Hold the fan motor of a toy bubble machine against the flat face of its 10 mm wide post, which takes 2 mm screws every 5 mm along its centreline. The motor lies across the post with its front end level with the post's edge and its axis at one of those screw places; it is 25.1 mm long, 20.4 mm across and 15.4 mm over its flats, with a 6.2 mm boss on the axis at each end and two leads at the rear, and a 14 mm square foam pad, 2 mm thick, may take up play. It runs some 33 K above the room and twists with 3.5 mN m when stalled, its rear must stay open to a thumb that backs it while the fan is pushed on, and we need 50,000 a year.

The post already offers a flat seat, so the mount only has to be a hood that presses the motor onto it. The inside is 16.8 mm deep: 15.4 mm of motor and a pad squeezed from 2 to 1.4 mm. The post carries only the front 10 mm of the motor, so the pad's middle sits 7.5 mm behind the motor's front end; in the middle of the roof it would tip the motor off its seat. The flats stop the motor from turning.

Both ends are open up to 12.9 mm from the post. The bosses reach 10.8 mm, so the shaft runs free and a thumb gets at the rear. Above that, a lip at each end keeps the motor from sliding out. A 12 mm notch opens the lip and roof at the rear, and the roof has two small vents.

The flanges are 2 mm thick, with holes 15 mm to each side of the motor's axis, on the post's pitch. Four holes are there; two meet the post.

ABS stands the warmth. With walls of 1.5 mm, lips of 1.2 mm and open ends, the hood moulds on a plain core without slides.

The model, in CadQuery:

```python
"""Motor mount. Its flanges lie on z = 0, the motor along y with its shaft toward -y; the post's centreline lies at y = -7.5."""

import cadquery as cq

HOLE = 2.2  # clears a 2 mm screw
DRAFT = 1
WALL = 1.5
TAPE_T = 2
TAPE_SQUEEZE = 0.3
MOTOR_D = 20.4
MOTOR_FLATS = 15.4
MOTOR_L = 25.1
ANGLE_T = 2
MOUNT_L, MOUNT_SPAN, MOUNT_HOLES, MOUNT_LIP = 27.6, 36, (15, 7.5), 3.9
MOUNT_DEPTH = MOTOR_FLATS + (1 - TAPE_SQUEEZE) * TAPE_T
MOUNT_VENTS, MOUNT_VENT, MOUNT_NOTCH = [(7, 4), (-7, 4)], (3, 1.5), (12, 9)
UP = (True, True, False)


def slab(x, y, tip, corner=0):
    """A drafted block of size x by y on z = 0, narrowing toward tip."""
    outline = cq.Sketch().rect(x, y)
    if corner:
        outline = outline.vertices().fillet(corner).reset()
    return cq.Workplane("XY").placeSketch(outline).extrude(tip, taper=DRAFT)


def mount_room():
    """The fan motor's place in its mount, between two lips."""
    return slab(MOTOR_D + 0.35, MOUNT_L + 6, MOUNT_DEPTH - MOUNT_LIP).union(
        slab(MOTOR_D + 0.35, MOTOR_L + 0.7, MOUNT_DEPTH)
    )


height, width = MOUNT_DEPTH + WALL, MOTOR_D + 2 * WALL + 0.4

screw_holes = (
    cq.Workplane("XY")
    .rarray(2 * MOUNT_HOLES[0], 2 * MOUNT_HOLES[1], 2, 2)
    .circle(HOLE / 2)
    .extrude(ANGLE_T)
)
notch = (
    cq.Workplane("XY", origin=(0, MOUNT_L / 2, height - MOUNT_LIP - WALL - 0.1))
    .box(*MOUNT_NOTCH, MOUNT_L, centered=UP)
)
vents = (
    cq.Workplane("XY", origin=(0, 0, MOUNT_DEPTH - 1))
    .pushPoints(MOUNT_VENTS)
    .rect(*MOUNT_VENT)
    .extrude(MOUNT_L)
)

result = (
    slab(width, MOUNT_L + 0.6, height)
    .faces(">Z").edges("|Y").fillet(0.6)
    .union(slab(MOUNT_SPAN, MOUNT_L, ANGLE_T, 0.6))
    .cut(mount_room())
    .cut(screw_holes)
    .cut(notch)  # for the leads
    .cut(vents)
)
```
